This is the fixed part of the back of a small radio remote. It closes the case, holds the circuit board up against thumb presses of 1.5 N, and gives the cell's door an edge to hook under. Make 200,000 a year.

Datum: the case's centre on its seam; x right, z towards the keys. The case is 55.5 × 30.5 mm with round ends, 12 thick, with edges of radius 5. The front shell's inside at the seam is 53.1 × 28.1. Its two spigots, 3.2 mm across at (−21.5, 0) and (−1.2, −10), pass the board from shoulders 4.4 mm across, which meet its front at z 1.2, and end at z 0.1, with 1.35 mm holes 5 deep. The board, 50.3 × 25.3, has its back at z 0.

The door starts at x 2.05. Its two tongues, 3.8 wide at y ±4.7, reach to x −0.6, with their outer faces at z −4.75. The cell's clip reaches x 0.35 and z −3.75.

ABS suits a white hand-held case that takes drops, and everything here can be drawn square to the seam. The shell's floor is 1.2 mm thick, so its inner face lies at z −4.8, just under the door's tongues. It ends at x 1.95, a plain edge that they slide behind. The sides thicken to 2.4 mm at the seam, because the lip's inner face must run straight down to be drawn, and to 3.4 mm beside the well at y −10. These places cool last and can sink on the white outside, so the gate belongs in this thick rim, where packing pressure still reaches them after the floor has set.

A lip rises 1.1 mm above the seam, 0.05 inside the front's wall, and leans inward as a lead-in. It locates the two shells and passes 0.2 outside the board.

Two columns of 6 mm stand up to z 0 under the spigots, so tightening the case also clamps the board against thumb loads. Each has a 3.6 mm well that hides the screw's head and leaves 1.4 mm of plastic under it. A 6 mm thread-forming screw of 1.7 then bites 4.5 mm into the spigot.

CAD program (CadQuery, mm):

```python
"""Remote back."""

import math
import cadquery as cq

DRAFT = 0.7
CLEAR_D = 1.9
HEAD_BORE_D = 3.6
HEAD_BOSS_D = 5.6
BOSS_FLOOR = 1.4
REMOTE_L, REMOTE_H, REMOTE_T, REMOTE_EDGE = 55.5, 30.5, 12, 5
DOOR_X = 2
REMOTE_WALL = 1.2
REMOTE_LIP = 1.15
BACK_SCREWS = [(-21.5, 0), (-1.2, -10)]


def slope(length):
    return abs(length) * math.tan(math.radians(DRAFT))


def rod(at, d, z0, z1):
    """A straight round along Z."""
    return cq.Workplane("XY", origin=(*at, min(z0, z1))).circle(d / 2).extrude(abs(z1 - z0))


def post(at, d, tip, root):
    """A drafted round along Z: d at its tip, wider at its root."""
    cone = cq.Solid.makeCone(
        d / 2,
        d / 2 + slope(root - tip),
        abs(root - tip),
        cq.Vector(*at, tip),
        cq.Vector(0, 0, root - tip),
    )
    return cq.Workplane(obj=cone)


def brick(x0, x1, y0, y1, z0, z1):
    return cq.Workplane("XY", origin=(x0, y0, z0)).box(x1 - x0, y1 - y0, z1 - z0, centered=False)


def tapered(w, h, *levels):
    """An oval through levels (z, growth)."""
    wires = [
        cq.Workplane("XY", origin=(0, 0, z)).slot2D(w + 2 * g, h + 2 * g).val()
        for z, g in levels
    ]
    return cq.Workplane(obj=cq.Solid.makeLoft(wires, True))


def pebble(inset):
    return (
        cq.Workplane("XY", origin=(0, 0, inset - REMOTE_T / 2))
        .slot2D(REMOTE_L - 2 * inset, REMOTE_H - 2 * inset)
        .extrude(REMOTE_T - 2 * inset)
        .faces("<Z or >Z")
        .edges()
        .fillet(REMOTE_EDGE - inset)
    )


def remote_well(at, floor=-BOSS_FLOOR):
    return post(at, HEAD_BORE_D, floor, -REMOTE_T)


def remote_tray(x0, x1):
    """A length of the remote's back, with the lip that locates it in the front"""
    lip = REMOTE_WALL + 0.05
    cavity = pebble(REMOTE_WALL).intersect(
        tapered(
            REMOTE_L,
            REMOTE_H,
            (-REMOTE_T / 2, -lip - REMOTE_LIP - 0.1),
            (2, -lip - REMOTE_LIP),
        )
    )
    return (
        pebble(0)
        .intersect(brick(-REMOTE_L, REMOTE_L, -20, 20, -9, 0))
        .union(tapered(REMOTE_L, REMOTE_H, (-0.5, -lip), (0.1, -lip), (1.1, -lip - 0.35)))
        .cut(cavity)
        .intersect(brick(x0, x1, -20, 20, -9, 9))
    )


back = remote_tray(-REMOTE_L, DOOR_X - 0.05)
for at in BACK_SCREWS:
    boss = post(at, HEAD_BOSS_D + 0.4, 0, -REMOTE_T / 1).intersect(pebble(REMOTE_WALL / 2))
    back = back.union(boss).cut(remote_well(at)).cut(rod(at, CLEAR_D, -2, 0))

result = back
```
